The deck of a bench soldering robot is laid in strips across three cross tubes. This is the middle strip, between two stations. Datum: machine centre line (x), hood front (y).

- Cross tubes at y = 45, 390 and 700, each with M4 threads at x = ±30
- Top flush with the neighbouring strips, 10 mm above the tubes
- Neighbours' edges at x = ±50.5, to be sealed against solder; free length from y = -18.94, where the front ledge's sheet ends, to 738.5
- Holds the foot of the hood's centre post: two M5 screws at x = ±14, y = 35, carrying up to 150 N
- Holds a tip cleaner: two M4 screws at x = 0, y = 288 and 372
- Passes two 4 mm leads at x = ±14, y = 11, and a 6 mm air hose at x = 0, y = 430
- Hot solder drops on it; nothing may stand proud where it is wiped
- Bonded to earth through its screws to the cross tubes
- 150 a year

The strip has to close the deck, hold a post and a cleaner, and let three lines through. It carries no axis, so its screws place it well enough and it needs no dowels.

It is routed from 10 mm 6061 plate, drilled in a jig and anodised. The six countersinks are cut after anodising, so that the screws seat on bare metal and bond the plate to earth. The thickness brings the top flush and gives the post's M5 threads two diameters of depth, so no nuts are needed underneath.

The plate is 99 mm wide, which leaves a 1 mm seam on each side for sealant. It runs from y = -18.8 to 738.

Six countersunk M4 holes sit over the tubes' threads, so the heads lie flush and a cloth passes over them. The three passages are all 10 mm, enough for the hose and the leads with one drill. Left open beside the lines, by up to 4 mm at the hose and 6 mm at the leads, they let solder fall through to the wiring. So once the lines are laid, each is held in the middle of its hole, and the ring round it, 2 mm wide at the hose and 3 mm at the leads, is filled flush with the seams' sealant. To replace a line, the sealant is cut out and laid anew. All holes are drilled from the top face.

CAD program (OpenSCAD, mm):

```openscad
// Centre plate.

$fn = 96;

eps = 0.01;
CLEAR = 4.5;  // ISO 273 clearance hole for M4
SHEET = 1.5;

function grid(across, along) = [for (a = across, b = along) [a, b]];
function both(size, middle = 0) = [middle - size, middle + size];

TOOL_Y = 330;
BACK = 740;
DECK_T = 10;
DECK_FRONT = -18.8;
SEAM = 1;
DECK_SEAM = 50;
TUBE_Y = [45, 390, 700];
DECK_SCREW_X = both(30);
CURTAIN_DROP_Y = 11;
CLEANER_PITCH = 84;
CLEANER_HOSE_Y = 430;
JAMB_SCREWS = grid(both(14), [35]);
LEAD_OFF = 14;

DECK_BACK = BACK - SHEET - SEAM / 2;

// Holes down from the top face, right through the plate.
module drill(points, d) {
    for (p = points)
        translate([p[0], p[1], -DECK_T - eps])
            cylinder(d = d, h = DECK_T + 2 * eps);
}

module countersink(points, d) {
    head = 2.24 * d;  // ISO 10642
    sink = (head - CLEAR) / 2;
    drill(points, CLEAR);
    for (p = points)
        translate([p[0], p[1], -sink])
            cylinder(r1 = CLEAR / 2, r2 = head / 2 + eps, h = sink + eps);
}

module deck_plate(x, screw_x) {
    difference() {
        translate([x[0], DECK_FRONT, -DECK_T])
            cube([x[1] - x[0], DECK_BACK - DECK_FRONT, DECK_T]);
        countersink(grid(screw_x, TUBE_Y), 4);
    }
}

difference() {
    deck_plate(both(DECK_SEAM - SEAM / 2), DECK_SCREW_X);
    // filled with sealant round the leads and the hose
    drill(concat(grid(both(LEAD_OFF), [CURTAIN_DROP_Y]), [[0, CLEANER_HOSE_Y]]), 10);
    drill(grid([0], both(CLEANER_PITCH / 2, TOOL_Y)), 4);  // tapped M4
    drill(JAMB_SCREWS, 5);  // tapped M5, for the centre post's foot
}
```
